Each robot claw has four pivots where a plastic link swings on a crank arm or a jaw's tab. One design serves all four, so 8,000 are needed a year.

- Link: 2 mm thick, with a 4.2 mm hole that has a 0.3 mm chamfer on top. It must stay free to turn after assembly.
- Arm or tab: plastic, 3.5 mm thick, with a 3.1 mm hole. The pivot stays fixed in it for good.
- Clearance below the arm: 1 mm. Above the link it is open.
- Load: up to 90 N sideways from the link, gripping work of up to 45 mm; it swings back and forth.
- Dry rooms; no upkeep at the pivot.

A plain rivet would clamp the link as its tail is set. So this one has a shoulder, 4 mm across and 2.3 mm long, that lands on the arm and leaves the 2 mm link 0.3 mm of free height.

Below it, a 3 mm shank passes through the arm. The tail has a hollow 2 mm across and 1 mm deep, so it rolls over with little force and does not split the plastic. Set, it is 4.2 mm across and 0.4 mm thick, which leaves 0.6 mm to whatever lies below.

The link pulls 1.15 mm above the arm: 90 × 1.15 on a 3 mm shank gives about 39 MPa. Brass C260 carries that, runs well against plastic, and is soft enough to head cold from wire and to roll over.

The 5.6 mm domed head reaches 0.4 mm past the chamfer of the link's hole all round and has a 1.5 mm dimple.

The part in FreeCAD (millimetres):

```python
"""Pivot rivet. As set: the link runs on the shoulder, and the hollow tail is rolled over under the crank or tab."""

import math
import FreeCAD as App
import Part
from FreeCAD import Vector

ARM_T = 3.5
LINK_T = 2
LINK_PLAY = 0.15
RIVET_HEAD, RIVET_HEAD_T, RIVET_DOME, RIVET_SHOULDER, RIVET_DIMPLE = 5.6, 1, 0.7, 4, 1.5
RIVET_SHANK, RIVET_TAIL, RIVET_TAIL_T, RIVET_HOLLOW, RIVET_HOLLOW_L = 3, 4.2, 0.4, 2, 1
RIVET_GRIP = LINK_T + 2 * LINK_PLAY

top, tail = RIVET_GRIP + RIVET_HEAD_T, -ARM_T - RIVET_TAIL_T

dome_start = Vector(RIVET_HEAD / 2, 0, top - RIVET_DOME)
dome_end = Vector(RIVET_HEAD / 2 - RIVET_DOME, 0, top)
dome_mid = Vector(RIVET_HEAD / 2 - RIVET_DOME * (1 - math.sqrt(0.5)), 0, top - RIVET_DOME * (1 - math.sqrt(0.5)))

outline = Part.makePolygon([
    dome_end,
    Vector(RIVET_DIMPLE / 2, 0, top),
    Vector(RIVET_DIMPLE / 2, 0, RIVET_GRIP),
    Vector(0, 0, RIVET_GRIP),
    Vector(0, 0, tail + RIVET_HOLLOW_L),
    Vector(RIVET_HOLLOW / 2, 0, tail + RIVET_HOLLOW_L),
    Vector(RIVET_HOLLOW / 2, 0, tail),
    Vector(RIVET_TAIL / 2, 0, tail),
    Vector(RIVET_TAIL / 2, 0, -ARM_T),
    Vector(RIVET_SHANK / 2, 0, -ARM_T),
    Vector(RIVET_SHANK / 2, 0, 0),
    Vector(RIVET_SHOULDER / 2, 0, 0),
    Vector(RIVET_SHOULDER / 2, 0, RIVET_GRIP),
    Vector(RIVET_HEAD / 2, 0, RIVET_GRIP),
    dome_start,
])
dome = Part.Arc(dome_start, dome_mid, dome_end).toShape()
section = Part.Face(Part.Wire(outline.Edges + [dome]))
rivet = section.revolve(Vector(0, 0, 0), Vector(0, 0, 1), 360)

result = rivet
Part.show(result)
```
